This plate is the foot of a welded riser that carries a take-out robot on top of an injection press; 40 are needed a year. From the middle of the foot, the press offers twelve M24 holes at 260, 490 and 555 mm to either side, in rows 160 mm in front and behind, while two 250 mm square posts stand on the plate 335 mm to either side, joined by webs whose outer faces lie 80 mm from the centre line; 15 mm ribs stiffen them, the outermost centred 70 mm in front and behind and running 100 mm outward from each post. The robot's weight tips the riser and pulls up to 14 kN on a bolt, the platen's face is 265 mm ahead of the centre line, and the plate's underside sets the level of the robot's axes.

The plate must spread the posts' load to twelve bolts and give a true face after welding. S235 plate welds readily, and a laser cuts outline and holes in one pass.

It measures 1,200 x 400 mm, which leaves 45 and 40 mm from the outer bolts' centres to the edges and stays 65 mm behind the platen's face. The holes are 26 mm, so the M24 bolts have 1 mm of room all round.

The outermost bolts have the longest lever, 82.5 mm to the nearest rib. With 14 kN on the 77.5 mm strip that belongs to such a bolt, the bending stress is 14,000 x 82.5 / (77.5 x 24.5² / 6) = 149 MPa, under the 225 MPa at which S235 of this thickness yields.

The plate starts at 25 mm. Welding pulls it out of flat, so 0.5 mm is ground off the underside afterwards, leaving 24.5 mm.

The model, in FreeCAD:

```python
"""Riser base."""

import FreeCAD as App
import Part
from FreeCAD import Vector

WELD_STOCK = 0.5  # ground off the faces that set an axis, once their weldment is stress-relieved and straight
RISER_L = 1200
RISER_W = 400
RISER_T = 25 - WELD_STOCK
BOLT_Y = 160
PLATEN_BOLT_X, PLATEN_HOLE = (-555, -490, -260, 260, 490, 555), 26  # for the twelve M24 bolts of the press's platen

plate = Part.makeBox(RISER_L, RISER_W, RISER_T, Vector(-RISER_L / 2, -RISER_W / 2, 0))
holes = [
    Part.makeCylinder(PLATEN_HOLE / 2, RISER_T + 2, Vector(x, y, -1))
    for x in PLATEN_BOLT_X
    for y in (-BOLT_Y, BOLT_Y)
]

result = plate.cut(holes)
Part.show(result)
```
